Four of these hold the two camshafts of a robot's lift, at 400 a year. Datum: the shaft's axis and the bearing's inboard face.

- Bearing: 6205, 25 x 52 x 15 mm. The shaft's own parts fix the inner ring. Their lengths add up differently on each robot, so the outer ring must be free to move along the axis by a few tenths.
- Deck: 6 mm steel, 66 mm below the axis. It can be drilled, tapped and dowelled.
- The blocks must return to the same place after service, since chain and cams depend on it.
- Load at the bearing: 0.8 kN down and 1.3 kN along the deck, square to the shaft.
- Room: a cam turns 12 mm inboard of the bearing, and a sprocket 12 mm outboard of it. Sleeves 32 mm across turn on both sides.
- Indoor use, slow half turns.

Foot and bearing seat must be true to each other, so I mill both in one set-up from 20 mm aluminium 6061-T6 plate. At 400 a year this needs no casting tool.

The seat is 52.02 mm across, a sliding fit, and 15.5 mm deep for a 15 mm bearing. The outer ring therefore floats and cannot be preloaded by the stack on the shaft. A shoulder with a 46 mm bore keeps the bearing in and clears the sleeves. The block ends 5 mm outboard of the bearing, 7 mm short of the sprocket.

The pull along the deck tips the block with 1.3 kN x 66 mm = 86 N m. The foot is 110 mm long with M5 screws 90 mm apart, so the far screw, 100 mm from the tipping edge, takes about 0.9 kN. Two 4 mm dowels, a slip fit in the block, bring it back to its place. Round the bearing the wall is 8 mm.

CAD program (OpenSCAD, mm):

```openscad
// Bearing block. The shaft's axis is z, the foot lies toward -y; the bearing goes in from z = 0.

$fn = 192;
eps = 0.01;

THICK = 6;
DECK_Z = 100;
DECK = DECK_Z + THICK;
SHAFT_Z = 172;
BEARING_W = 15;
BLOCK_W = 20;
BLOCK_FOOT = 15;
BLOCK_BOLT = 45;
DOWEL_AT = 22;
DOWEL_SLIP = 4.05;
SIDES = [1, -1];  // toward +x and -x, along the foot
CLEAR = 5.5;  // clearance hole, M5
BREAK = 0.5;  // lead-in chamfers

BLOCK_R = 34;
BLOCK_SHOULDER = 46;
BLOCK_SEAT = 52.02;
SEAT_DEEP = BEARING_W + 0.5;
DOWEL_HOLE = 11;

foot = DECK - SHAFT_Z;
half = BLOCK_BOLT + 10;
foot_top = foot + BLOCK_FOOT;
top_round = BLOCK_R - 4;
foot_round = 2;
foot_fillet = 5.5;

// A hole from z = 0 upward that ends in the drill's point.
module blind(d, depth, point = 140) {
    rotate_extrude()
        polygon([
            [0, -eps],
            [d / 2, -eps],
            [d / 2, depth],
            [0, depth + d / 2 / tan(point / 2)]
        ]);
}

module outline() {
    // housing around the bearing
    hull() {
        for (s = SIDES)
            translate([s * (BLOCK_R - top_round), BLOCK_R - top_round])
                circle(r = top_round);
        translate([-BLOCK_R, foot])
            square([2 * BLOCK_R, BLOCK_FOOT]);
    }

    // foot
    hull() {
        translate([-half, foot])
            square([2 * half, BLOCK_FOOT - foot_round]);
        for (s = SIDES)
            translate([s * (half - foot_round), foot_top - foot_round])
                circle(r = foot_round);
    }

    // fillets between housing and foot
    for (m = [0, 1])
        mirror([m, 0])
            difference() {
                translate([BLOCK_R - eps, foot_top - eps])
                    square(foot_fillet + eps);
                translate([BLOCK_R + foot_fillet, foot_top + foot_fillet])
                    circle(r = foot_fillet);
            }
}

module bearing_bore() {
    rotate_extrude()
        polygon([
            [0, -eps],
            [BLOCK_SEAT / 2 + BREAK + eps, -eps],
            [BLOCK_SEAT / 2, BREAK],
            [BLOCK_SEAT / 2, SEAT_DEEP],
            [BLOCK_SHOULDER / 2, SEAT_DEEP],
            [BLOCK_SHOULDER / 2, BLOCK_W + eps],
            [0, BLOCK_W + eps]
        ]);
}

module block() {
    difference() {
        linear_extrude(height = BLOCK_W)
            outline();

        bearing_bore();

        for (s = SIDES) {
            // bolts
            translate([s * BLOCK_BOLT, foot - eps, BLOCK_W / 2])
                rotate([-90, 0, 0])
                    cylinder(d = CLEAR, h = BLOCK_FOOT + 2 * eps);

            // dowels
            translate([s * DOWEL_AT, foot, BLOCK_W / 2])
                rotate([-90, 0, 0])
                    blind(DOWEL_SLIP, DOWEL_HOLE);
        }
    }
}

block();
```
